Phosphorus vapour has to leave a furnace in a beam while gallium is caught. This part covers the mouth and does the last of that sorting.

- It rests on a flat baffle, 57 mm across, with six 4 mm holes centred 11 mm off the axis.
- Below the baffle is a crucible with a 28.4 mm bore. Its charge stays at least 15 mm down.
- No straight line may lead from the charge through the baffle and out.
- A 0.3 mm wire holds the part down. It crosses the rim in eight straight spans that come within 26.6 mm of the axis, and bends down just outside the baffle's edge.
- Nothing may reach more than 65 mm beyond the baffle.
- Gallium and phosphorus vapour near 700 °C; 1e-10 mbar.
- 60 a year.

Hot gallium and phosphorus attack most metals, so the cap is pyrolytic boron nitride, deposited from vapour on a graphite mandrel. That process wants one even wall and rounded corners: 0.8 mm throughout, with radii of 1.5 and 2.5 mm at mid-wall.

A flat brim, 57 mm across like the baffle, gives the wire its seat. The dome is 37 mm across, well inside the wire's spans, and 10 mm high. It covers all six holes, whose outer edges lie 13 mm from the axis, and gives gallium a surface to stick to.

The spout is 10 mm outside, 8.4 mm inside and 14 mm long. With cap and baffle centred, the steepest line back through it and past a hole's inner edge leans about 23° and meets the crucible wall some 11 mm down, above the charge. Total height is 24 mm.

The model, in CadQuery:

```python
"""Cap."""

import cadquery as cq

PBN = 0.8
LIP_D = 57
LIP_R = 1.5
DOME_D, DOME_H, DOME_R, SPOUT_D = 37, 10, 2.5, 10
SPOUT_L = 14

half = PBN / 2
dome, spout, top = DOME_D / 2 - half, SPOUT_D / 2 - half, DOME_H - half

# Corner radii on the two sides of the wall
lip_small, lip_large = LIP_R - half, LIP_R + half
dome_small, dome_large = DOME_R - half, DOME_R + half

result = (
    cq.Workplane("XZ")
    # Underside and bore, from the lip to the spout
    .moveTo(LIP_D / 2, 0)
    .hLineTo(dome + LIP_R)
    .tangentArcPoint((-lip_large, lip_large))
    .vLineTo(top - DOME_R)
    .tangentArcPoint((-dome_small, dome_small))
    .hLineTo(spout + DOME_R)
    .tangentArcPoint((-dome_large, dome_large))
    .vLineTo(DOME_H + SPOUT_L)
    # Outside, back down to the lip
    .hLineTo(SPOUT_D / 2)
    .vLineTo(top + DOME_R)
    .tangentArcPoint((dome_small, -dome_small))
    .hLineTo(dome - DOME_R)
    .tangentArcPoint((dome_large, -dome_large))
    .vLineTo(half + LIP_R)
    .tangentArcPoint((lip_small, -lip_small))
    .hLineTo(LIP_D / 2)
    .close()
    .revolve(360, (0, 0, 0), (0, 1, 0))
)
```
